- Closes one end of an open tray for poker chips, at the end where a sliding hood comes on.
- Datum: the table, and the plane of this wall's inner face.
- Two side walls stand 78 mm apart, 31 mm high, and run 17.5 mm outward past the inner face.
- Each side has a clearance hole for a 3 mm wood screw, 9.5 mm outward and 10 mm up. The screw reaches 18 mm past the side's inner face.
- The tray's floor ends in a tongue 4 mm long across the full 78 mm, from 11.5 to 16 mm up.
- When shut, the hood's end piece hangs over this wall with its underside 31.5 mm up. They must not touch, but a 3 mm thick chip must not get out between them.
- It carries its share of 0.3 kg of chips; the hood never pushes on it.
- Dry rooms; 5,000 a year.

This wall is lightly loaded, so its neighbours set most of it. It is planed maple strip, crosscut to 78 mm with the grain along that length, so the tray's width stays put as the moisture changes.

At 30 mm high it leaves 1.5 mm under the hood, half a chip's thickness. It is 16 mm thick and stands 1.5 mm back from the ends of the sides.

The floor's tongue gets a groove 4.2 mm deep and 4.7 mm high, which leaves 0.2 mm for glue each way. The screws enter end grain, where wood splits and holds less well, so each has a 2.1 mm pilot hole 21 mm deep, 3 mm beyond the screw's tip. About 4 mm of wood stays between pilot and groove, and over 5 mm to the outer face.

The two long top edges are eased by 1 mm.

CAD program (OpenSCAD, mm):

```openscad
// Low end.

$fn = 96;

LENGTH = 192;
WIDTH = 113;
WALL = 17.5;  // 11/16 in planed strip
LOW_T = 16;  // the low end stands a little back from the ends of the sides
LOW_H = 30;
EDGE_R = 1;
ROOM_L = LENGTH - 2 * WALL;
ROOM_W = WIDTH - 2 * WALL;
FLOOR_T = 15;
FLOOR_Z = 1;  // it stays clear of the table
TENON_T = 4.5;
TENON_L = 4;
GLUE_GAP = 0.2;
FLOOR_TOP = FLOOR_Z + FLOOR_T;
SCREW_X = 88;
SCREW_Z = 10;
PILOT_D = 2.1;
PILOT_DEPTH = 21;
PILOT_Y = ROOM_L / 2 - SCREW_X;
eps = 0.01;

// Section across the grain, with the two top edges rounded.
module wall_profile(thickness, height) {
    hull() {
        translate([-thickness, 0])
            square([thickness, height - EDGE_R]);
        for (y = [-thickness + EDGE_R, -EDGE_R])
            translate([y, height - EDGE_R])
                circle(r = EDGE_R);
    }
}

// Grain along x; the inner face, with the groove for the floor, at y = 0 and looking to +y.
module end_wall(thickness, height) {
    difference() {
        rotate([90, 0, 90])
            linear_extrude(height = ROOM_W, center = true)
                wall_profile(thickness, height);

        // groove
        translate([-ROOM_W / 2 - eps, -(TENON_L + GLUE_GAP), FLOOR_TOP - TENON_T])
            cube([ROOM_W + 2 * eps, TENON_L + GLUE_GAP + eps, TENON_T + GLUE_GAP]);

        // pilots
        for (s = [-1, 1])
            translate([s * (ROOM_W / 2 + eps), PILOT_Y, SCREW_Z])
                rotate([0, -s * 90, 0])
                    cylinder(d = PILOT_D, h = PILOT_DEPTH + eps);
    }
}

end_wall(LOW_T, LOW_H);
```
